Job: close one end of a magnetic fluid seal and lead the end magnet's flux to the shaft, where it holds one of eight fluid rings.

- Shaft: magnetic, 10 mm land, turning at 75 rpm.
- Magnet: ring 27.5 × 14 × 3 mm, lying flat on the inner face, which is the datum.
- Bore of the non-magnetic housing: 28 mm. It centres the pole, which must slide in by hand; no gas may pass round the outside.
- Outer face: at the front a disc spring, 25 × 12.2 mm, presses with 540 N and must stay centred. At the rear a spacer ring, 28 mm outside and 23 mm inside, takes that force.
- The eight rings together hold 2 bar, with fluid of 30 kA/m.
- Length 6 mm at most.
- Two per seal, 400 a year.

Flux needs a magnetic path that doesn't rust, so the pole is 430, turned. All the flux should cross to the shaft at one narrow place. The bore is 10.15 mm over only 0.5 mm at the magnet's face; from there a cone opens to 17 mm. The radial gap is 0.075 mm. The outside has 0.03 mm of play in the housing, which can shift the pole by 0.015 mm and still leaves 0.06 mm.

Each ring must hold 2 / 8 = 0.25 bar. At an estimated 1.7 T the ideal limit is 30,000 × 1.7 = 0.51 bar; the real figure is to be tested.

A groove 2 mm wide, with a floor 25.7 mm across, takes an O-ring against the housing. In the outer face a recess of 25.4 × 0.5 mm centres the spring. Its rim still gives the rear spacer about 1 mm of contact width, so both ends use the same piece. Tip, cone and outside are cut in one chucking, to keep the gap even.

The model, in FreeCAD:

```python
"""End pole."""

import FreeCAD as App
import Part
from FreeCAD import Vector

SLIP = 0.03  # play of a pilot in its bore
GROOVE = {1.5: (2, 1.15), 2: (2.7, 1.5), 3: (4, 2.3)}  # width and depth for each cord
MAIN = (12, 28, 8, 17.1)
LAND_D = 10
POLE_GAP = 0.075
POLE_D = MAIN[1] - SLIP
POLE_BORE = LAND_D + 2 * POLE_GAP
POLE_TIP = 0.5
END_POLE = 5
END_POLE_MOUTH = 17
POLE_RING = (25, 1.5)
SPRING_SEAT = (25.4, 0.5)
END_POLE_OUTSIDE = [(POLE_D, 0, 0.2), (POLE_D, END_POLE, 0.3)]
END_POLE_INSIDE = [(POLE_BORE, 0), (POLE_BORE, POLE_TIP), (END_POLE_MOUTH, END_POLE - 1), (END_POLE_MOUTH, END_POLE - SPRING_SEAT[1]), (SPRING_SEAT[0], END_POLE - SPRING_SEAT[1]), (SPRING_SEAT[0], END_POLE)]


def chamfered(corners):
    """For each corner of a closed turned outline, its one or two points (diameter, z)."""
    spots = [Vector(d / 2, 0, z) for d, z, *_ in corners]
    points = []
    for k, (here, corner) in enumerate(zip(spots, corners)):
        beside = (spots[k - 1], spots[(k + 1) % len(spots)])
        ends = [here + (other - here).normalize() * corner[2] for other in beside] if len(corner) > 2 else [here]
        points.append([(2 * end.x, end.z) for end in ends])
    return points


def closed(outside, bore=()):
    """The corners all round a half section; a blind or missing bore closes on the axis."""
    bore = list(bore) or [(0, outside[0][1]), (0, outside[-1][1])]
    before = [(0, outside[0][1]), (0, bore[0][1])] if bore[0][1] > outside[0][1] else []
    after = [(0, bore[-1][1]), (0, outside[-1][1])] if bore[-1][1] < outside[-1][1] else []
    return list(outside) + (before + bore + after)[::-1]


def half_section(outside, bore=()):
    points = [Vector(d / 2, 0, z) for pair in chamfered(closed(outside, bore)) for d, z in pair]
    return Part.Face(Part.makePolygon(points + points[:1]))


def band(d0, d1, z, wide):
    """The half section of a plain ring or groove."""
    return half_section([(max(d0, d1), z), (max(d0, d1), z + wide)], [(min(d0, d1), z), (min(d0, d1), z + wide)])


wide, deep = GROOVE[POLE_RING[1]]
pole = half_section(END_POLE_OUTSIDE, END_POLE_INSIDE).revolve(Vector(0, 0, 0), Vector(0, 0, 1), 360)
groove = band(MAIN[1] - 2 * deep, MAIN[1], (END_POLE - wide) / 2, wide).revolve(Vector(0, 0, 0), Vector(0, 0, 1), 360)
pole = pole.cut(groove)

result = pole
Part.show(result)
```
